A camera drone's pod needs a cross-frame behind its battery, below the deck. At a catapult launch the 3.13 kg battery pushes aft on it at 17 g, about 520 N, through a guide bonded to its front and to the deck. At landing the belly hatch pushes up with about 300 N.

Positions are from the pod's axis:
- Pod wall, inside: half an ellipse, 81 mm to each side and 84 mm down.
- Deck: underside 3 mm above the axis.
- Longerons: 6 mm thick, centred on the axis height, reaching 10 mm in from each wall.
- Hatch floor: top face 77 mm down, within 26 mm of the centre.
- Two hatch keels: 6 mm thick, 55 mm out, tops 42 mm down. Floor and keels drop away with the hatch.
- Hatch ledges: 2.1 mm thick, on the wall from 40 mm down.
- Cable looms: up to 18 mm thick, 61 mm out and 18 mm down on both sides.

300 a year.

The frame is a flat plate loaded square to its face and held round its edges, so I laser-cut it from 3 mm aircraft plywood and varnish it. All its features are then one outline.

The top edge is bonded under the deck. Between the longeron notches it is about 141 mm long, so even if the deck took the whole launch push, the glue would see 520 / (141 x 3) = 1.2 MPa in shear. That joint could not hold alone, though: the push comes at least 10 mm lower, and 520 x 10 / (141 x 3² / 6) = 25 MPa would peel it. The longerons and the wall share the push, and with the guide's own bond to the deck they keep the plate from tipping.

The lower edge is notched for the hatch. The floor and both keels seat against the tops of their notches, which are open below, so the hatch drops straight out. If the keels alone carried the landing, they would press with 300 / (2 x 6 x 3) = 8 MPa, which plywood stands on edge. The keel notches are 6.6 mm wide, for easy entry. Low down, the rim is cut back so that the ledges pass between frame and wall. Two 20 mm holes let the looms through.

The model, in build123d:

```python
"""Battery frame. Half a frame under the deck; the battery bears on it at launch.

It is drawn lying flat: x across and y up from the pod's axis, z forward from the middle of the plate.
"""

import math
from build123d import *

GLUE = 0.15  # glue line between a shell and what is bonded in it
PLAY = 0.2  # of a longeron in its notch; a hatch keel has three times as much
PLY, FRAME_T, LONGERON_T = 3, 4, 6  # plywood
SHELL = 1
FIT = SHELL + GLUE  # from the pod's outside to what is bonded in it
BOND = 0.1  # gap at a longeron's inner edge; half of it under the deck and over the hatch's floor and keels
POD_ROWS = ((249.2, 88, 88, 88), (330, 88, 94, 89), (450, 87, 98, 90), (600, 86, 98, 90), (760, 85, 95, 88), (910, 80, 87, 83), (1000, 73, 79, 74), (1080, 65, 70, 64), (1160, 56, 60, 54), (1220, 47, 50, 46), (1262, 39, 39, 39))
MAIN_FRAME_Y = 608
REAR_FRAME_Y = 914
BAY_FRONT, BAY_REAR = MAIN_FRAME_Y + FRAME_T / 2, REAR_FRAME_Y - FRAME_T / 2
LONGERON_W = 10
DECK_Z = 4.55
FLOOR_Z = -78.5
SIDE_KEEL_X = 55
SIDE_KEEL_SEAT = -42
LOOM_HOLE, LOOM_AT = 20, (61, -18)
SILL_T = 2.1
SILL_LAP = 6
BELLY_HALF = 66
BATTERY, BATTERY_ROOM = (88, 244, 74), 6  # it lies forward in its bay, which puts the centre of gravity ahead of the neutral point
BATTERY_Y = BAY_FRONT + BATTERY_ROOM + BATTERY[1] / 2
BATTERY_END = BATTERY_Y + BATTERY[1] / 2 + BATTERY_ROOM


def smooth(rows, x):
    """The values of a table at x, on a fair curve through its rows."""
    k = max(0, min(len(rows) - 2, sum(r[0] <= x for r in rows) - 1))
    step = rows[k + 1][0] - rows[k][0]
    t = (x - rows[k][0]) / step

    def slope(j, i):
        a, b, c = rows[max(j - 1, 0)], rows[j], rows[min(j + 1, len(rows) - 1)]
        if a is b or b is c:
            return (c[i] - a[i]) / (c[0] - a[0])
        return ((b[i] - a[i]) / (b[0] - a[0]) * (c[0] - b[0]) + (c[i] - b[i]) / (c[0] - b[0]) * (b[0] - a[0])) / (c[0] - a[0])

    return [(1 + 2 * t) * (1 - t) ** 2 * rows[k][i] + t * t * (3 - 2 * t) * rows[k + 1][i] + step * t * (1 - t) * ((1 - t) * slope(k, i) - t * slope(k + 1, i)) for i in range(1, len(rows[0]))]


def pod_row(y, depth=0):
    return [size - depth for size in smooth(POD_ROWS, y)]


def pod_height(x, y, up=1, depth=0):
    half, top, bottom = pod_row(y, depth)
    return (top if up > 0 else -bottom) * math.sqrt(1 - (x / half) ** 2)


def half_ellipse(a, b, rise):
    return Edge.make_bezier(a, a + rise * 2, b + rise * 2, b, weights=[1, 1 / 3, 1 / 3, 1])


def pod_outline(y, depth, over=0):
    """A section of the pod, as a face in x and height; the smallest one within `over` of y."""
    half, top, bottom = map(min, pod_row(y - over, depth), pod_row(y + over, depth))
    a, b = Vector(half, 0), Vector(-half, 0)
    return Face(Wire([half_ellipse(a, b, Vector(0, top)), half_ellipse(b, a, Vector(0, -bottom))]))


def window(xs, ys, radius=0, mode=Mode.SUBTRACT):
    """A rectangle in the sketch being drawn."""
    with Locations([(sum(xs) / 2, sum(ys) / 2)]):
        size = abs(xs[1] - xs[0]), abs(ys[1] - ys[0])
        RectangleRounded(*size, radius, mode=mode) if radius else Rectangle(*size, mode=mode)


def holes(points, diameter):
    with Locations(points):
        Circle(diameter / 2, mode=Mode.SUBTRACT)


def about(middle, size):
    return middle - size / 2, middle + size / 2


def former(y, thick):
    """A frame's outline, notched for the longerons."""
    inner = min(pod_row(y + k * thick / 2, FIT)[0] for k in (-1, 1)) - LONGERON_W - BOND
    with BuildSketch() as outline:
        add(pod_outline(y, FIT, thick / 2))
        for side in (1, -1):
            window((side * inner, side * 100), about(0, LONGERON_T + PLAY))
    return outline.sketch


def hatch_seats(fork):
    """Notches in a frame's lower edge, on which the belly hatch's floor and side keels bear."""
    for side in (1, -1):
        window((side * fork / 2, side * (SIDE_KEEL_X - 12)), (-100, FLOOR_Z + PLY / 2 + BOND / 2))
        window(about(side * SIDE_KEEL_X, LONGERON_T + 3 * PLAY), (-100, SIDE_KEEL_SEAT + BOND / 2))


BATTERY_FRAME_Y = BATTERY_END + PLY / 2

with BuildPart() as frame:
    with BuildSketch():
        add(former(BATTERY_FRAME_Y, PLY))
        window((-100, 100), (DECK_Z - PLY / 2 - BOND / 2, 100))
        holes([(side * LOOM_AT[0], LOOM_AT[1]) for side in (1, -1)], LOOM_HOLE)
        with BuildSketch(mode=Mode.SUBTRACT):  # the belly's sills pass under it
            window((-100, 100), (pod_height(BELLY_HALF, BAY_REAR, -1) + SILL_LAP + 1, -100), mode=Mode.ADD)
            add(pod_outline(BATTERY_FRAME_Y, FIT + SILL_T + 0.5, PLY / 2), mode=Mode.SUBTRACT)
        hatch_seats(-PLAY)
    extrude(amount=PLY / 2, both=True)

result = frame.part
```
